Behind each planted row, two leaning wheels press the soil shut. Design what holds the left wheel of a pair to its frame. Datum: the wheel's centre, in the wheel's own axes (outward along the axle, forward, up).
- Wheel 170 mm across and 40 mm wide, on an M12 axle bolt. A spacer on the bolt ends 24 mm outward of the centre; the wheel is held from that side only.
- The frame is a solid 14 mm steel rod whose axis passes 88 mm behind the centre. It leans 22 degrees to the wheel's plane, and its lower end is 8 mm outward and 53 mm up.
- A scraper for the tyre is held by an M6 bolt behind the wheel, 30 mm up.
- Load: about 30 N in work. Allow 200 N sideways at the tyre's lower edge for knocks.
- Wet soil that sticks. 600 a year.

The axle is beside the wheel and the rod behind it, so the bracket has to turn one corner. A single bend in 4 mm S235 does that, laser cut first and welded to the rod.

The side leaf starts 24 mm from the wheel's middle, 4 mm clear of the tyre, and has a 12.5 mm hole for the axle. The rear leaf stands 95 mm behind the centre. There it touches the back of the 14 mm rod and leaves 10 mm behind the tyre. It is 64 mm high, so the leaning rod crosses it with length to weld. A 6.6 mm hole takes the scraper's bolt.

The side leaf is tallest at the bend and narrows round the axle, as the bending does. A sideways knock of 200 N at the tyre's edge makes 19 N m of bending and 26 of twist at the bend: 111 and 77 MPa, together about 175 of the steel's 235.

The model, in FreeCAD:

```python
"""Left wheel bracket."""

import math
import FreeCAD as App
import Part
from FreeCAD import Vector

X, Y, Z = Vector(1, 0, 0), Vector(0, 1, 0), Vector(0, 0, 1)
CLEAR = {4: 4.5, 5: 5.5, 6: 6.6, 8: 9, 10: 11, 12: 13.5}  # clearance holes, ISO 273 medium

PRESS_WHEEL = (-540, 227)
PRESS_BOW = (-628, 385)


def outline(*corners):
    """A polygon; a third number rounds that corner."""
    points = [Vector(c[0], c[1], 0) for c in corners]
    rounds = []
    for i, corner in enumerate(corners):
        p = points[i]
        if len(corner) == 2:
            rounds.append([p])
            continue
        r = corner[2]
        back = (points[i - 1] - p).normalize()
        ahead = (points[(i + 1) % len(points)] - p).normalize()
        half = back.getAngle(ahead) / 2
        start = p + back * (r / math.tan(half))
        end = p + ahead * (r / math.tan(half))
        middle = p + (back + ahead).normalize() * (r / math.sin(half) - r)
        rounds.append([start, middle, end])
    edges = []
    for i, corner in enumerate(rounds):
        edges.append(Part.LineSegment(rounds[i - 1][-1], corner[0]).toShape())
        if len(corner) == 3:
            edges.append(Part.Arc(*corner).toShape())
    return Part.Face(Part.Wire(edges))


BRACKET_A, BRACKET_BACK, BRACKET_T, SCRAPER_BOLT = 24, PRESS_WHEEL[0] - PRESS_BOW[0] + 7, 4, 30


def wheel_bracket():
    """Carries the axle beside the tyre and turns in behind it.
    The origin is the wheel's centre, with y forward and z up the wheel's plane; outward is -x."""
    radius = 1.25 * BRACKET_T
    outer, back = -BRACKET_A - BRACKET_T, -BRACKET_BACK - BRACKET_T
    section = outline(
        (18, back),
        (outer, back, radius + BRACKET_T),
        (outer, 18),
        (-BRACKET_A, 18),
        (-BRACKET_A, -BRACKET_BACK, radius),
        (18, -BRACKET_BACK),
    )
    section.translate(Vector(0, 0, -30))
    bracket = section.extrude(Z * 108)

    shape = outline((-110, 14), (-78, 14), (0, -20, 16), (24, 0, 10), (0, 24, 16), (-78, 78), (-110, 78))
    shape.Placement = App.Placement(Vector(-40, 0, 0), App.Rotation(Y, Z, X, "XYZ"))
    bracket = bracket.common(shape.extrude(X * 80))

    axle_hole = Part.makeCylinder(12.5 / 2, 20, Vector(-BRACKET_A - 10, 0, 0), X)
    scraper_hole = Part.makeCylinder(CLEAR[6] / 2, 20, Vector(0, -BRACKET_BACK - 10, SCRAPER_BOLT), Y)
    return bracket.cut(axle_hole).cut(scraper_hole)


result = wheel_bracket()
Part.show(result)
```
